This is the first of three jaws that grip the bit in a drill chuck. Together they must hold shanks from 0.8 to 10 mm, and meet evenly when empty.

Stations are from the chuck body's rear face. The jaw slides in a 6 mm bore at 15 degrees to the chuck's axis, which it meets at station 58. Its axial travel is 18 mm.

A nut at 21.5 to 27.5 drives it. The nut's thread is a right-hand buttress of 1.8 mm lead on a 15 degree cone, with a 4 degree driving flank and a 45 degree back. Its crest radius is 11.46 mm at the rear face and 9.85 at the front, and it is 1 mm deep. With the jaw fully open, a driving flank crosses this jaw's line at 27.53.

The jaw must stop against the nut before its tail reaches the cover's floor at 3.4. It takes 1.7 kN of thrust and presses on the shank with 3.2 kN. It is greased, but dust gets in. Yearly need: 100,000.

Rod suits a part that slides in a round bore: 5.95 mm across and 41 mm long. The teeth are broached and the gripping faces milled. On all but the thinnest shanks, about three teeth carry the thrust on 0.7 by 4.4 mm each, so 1.7 kN makes about 180 MPa of sliding pressure. That calls for a hard skin over a tough core, hence case-hardened 16MnCr5, ground to size.

The gripping land runs parallel to the chuck's axis, so it touches a shank along its length. Two facets at 120 degrees let the three jaws close on each other. Their ridge is cut back to a land 1.3 mm wide, which closes on 0.75 mm.

The teeth lie in a flat sunk 0.7 mm below the back. The shoulder at the flat's front end meets the nut's face and stops the jaw when open. The teeth fall away 7 degrees to both sides to follow the nut's curve, and their roots are rounded to 0.15 mm.

The part in CadQuery (millimetres):

```python
"""Jaw A."""

from math import ceil, cos, pi, radians, sin, tan
import cadquery as cq

EDGE = 0.3  # a tooth root at least so far ahead of the nut's face gets the smaller radius
SLEEVE_D = 40.5
JAWS, JAW_ANGLE, APEX_Z = "ABC", 15, 58  # the three bores meet on the axis at APEX_Z
JAW_D = 5.95
JAW_L = 41
TAIL_Z, TIP_Z = 4.5, 44  # fully open
FACET_ANGLE, LEAST_SHANK = 360 / len(JAWS), 0.75
LEAD, TURNS = 1.8, 10
LOAD_FLANK, BACK_FLANK = 4, 45  # a buttress thread, whose steep flank drives the jaws forward
PITCH_R, THREAD_DEPTH = 11, 1  # in the nut
TOOTH_DEPTH, TOOTH_ROOT_R = 1.75, 0.15  # a jaw's flanks would meet so far under its back
TOOTH_ROOF = 7  # degrees: the teeth fall away to both sides, and so follow the nut's curve
FLAT_DEPTH = 0.7
SLOPE, SLANT = tan(radians(JAW_ANGLE)), 1 / cos(radians(JAW_ANGLE))
STEEP, SHALLOW = tan(radians(LOAD_FLANK)), tan(radians(BACK_FLANK))
TOOTH_WAYS = [
    cq.Vector(
        -tan(radians(TOOTH_ROOF)) * cos(radians(JAW_ANGLE)),
        side,
        tan(radians(TOOTH_ROOF)) * sin(radians(JAW_ANGLE)) + side * LEAD * SLANT / (2 * pi * PITCH_R),
    )
    for side in (-1, 1)
]  # from a tooth's middle to its two ends, slanted by the lead
RIDGE_R = TURNS * LEAD * SLOPE  # where a jaw's two facets would meet, fully open
LAND_R = RIDGE_R + LEAST_SHANK / 2  # the gripping lands open to 10.4 across
NUT_Z = 21.5
NUT_H = 6
THREAD_END = NUT_H + 0.1  # its root leaves the front face between two jaws
NUT_FACE_Z = NUT_Z + NUT_H


def bore_r(z):
    """Distance of a jaw's axis from the chuck's, at a station."""
    return (APEX_Z - z) * SLOPE


def back_r(z):
    """Distance of a jaw's back from the chuck's axis, at a station."""
    return bore_r(z) + JAW_D / 2 * SLANT


JAW_AT = cq.Location((bore_r(TAIL_Z), 0, TAIL_Z), (0, 1, 0), -JAW_ANGLE)


def tooth_form(number):
    """What is cut from the back of jaw 0, 1 or 2, across and along its rod: each jaw's teeth lie a third of a lead further forward."""
    last = NUT_Z + THREAD_END + LEAD * number / len(JAWS) - THREAD_DEPTH * STEEP
    roots = [(back_r(last - k * LEAD) - TOOTH_DEPTH, last - k * LEAD) for k in range(ceil((last - TAIL_Z) / LEAD))]
    back = (TOOTH_DEPTH - FLAT_DEPTH) / (1 - SLOPE * SHALLOW)  # from a root out to the flat, along each flank
    load = (TOOTH_DEPTH - FLAT_DEPTH) / (1 + SLOPE * STEEP)

    points = [(SLEEVE_D / 2, 0), (back_r(0) - FLAT_DEPTH, 0)]
    for r, z in reversed(roots[1:]):
        points += [(r + back, z - back * SHALLOW), (r, z), (r + load, z + load * STEEP)]
    r, z = roots[0]
    points += [
        (r + back, z - back * SHALLOW),
        (r + (z - NUT_FACE_Z) / SHALLOW, NUT_FACE_Z),  # the shoulder that stops against the nut
        (SLEEVE_D / 2, NUT_FACE_Z),
    ]
    form = cq.Face.makeFromWires(cq.Wire.makePolygon([cq.Vector(x, 0, y) for x, y in points], close=True))

    for r, z in roots:  # where the shoulder cuts the last gap short, its root is smaller
        root = cq.Vector(r, 0, z)
        corner = min(form.Vertices(), key=lambda v: (v.Center() - root).Length)
        form = form.fillet2D(TOOTH_ROOT_R if z < NUT_FACE_Z + EDGE else TOOTH_ROOT_R / 3, [corner])
    return form.moved(JAW_AT.inverse)


number = 0

# land and facets, parallel to the chuck's axis, up to the tip
land_y, far_y = [(r - RIDGE_R) * tan(radians(FACET_ANGLE / 2)) for r in (LAND_R, SLEEVE_D / 2)]
wedge = (
    cq.Workplane("XY")
    .polyline([(LAND_R, -land_y), (SLEEVE_D / 2, -far_y), (SLEEVE_D / 2, far_y), (LAND_R, land_y)])
    .close()
    .extrude(TIP_Z)
)

# its own z runs along the rod, from the tail
jaw = (
    cq.Workplane("XY")
    .circle(JAW_D / 2)
    .extrude(JAW_L)
    .intersect(cq.Workplane(obj=wedge.val().moved(JAW_AT.inverse)))
)
for way in TOOTH_WAYS:
    teeth = cq.Solid.extrudeLinear(tooth_form(number), way.normalized() * JAW_D)
    jaw = jaw.cut(cq.Workplane(obj=teeth))

result = jaw
```
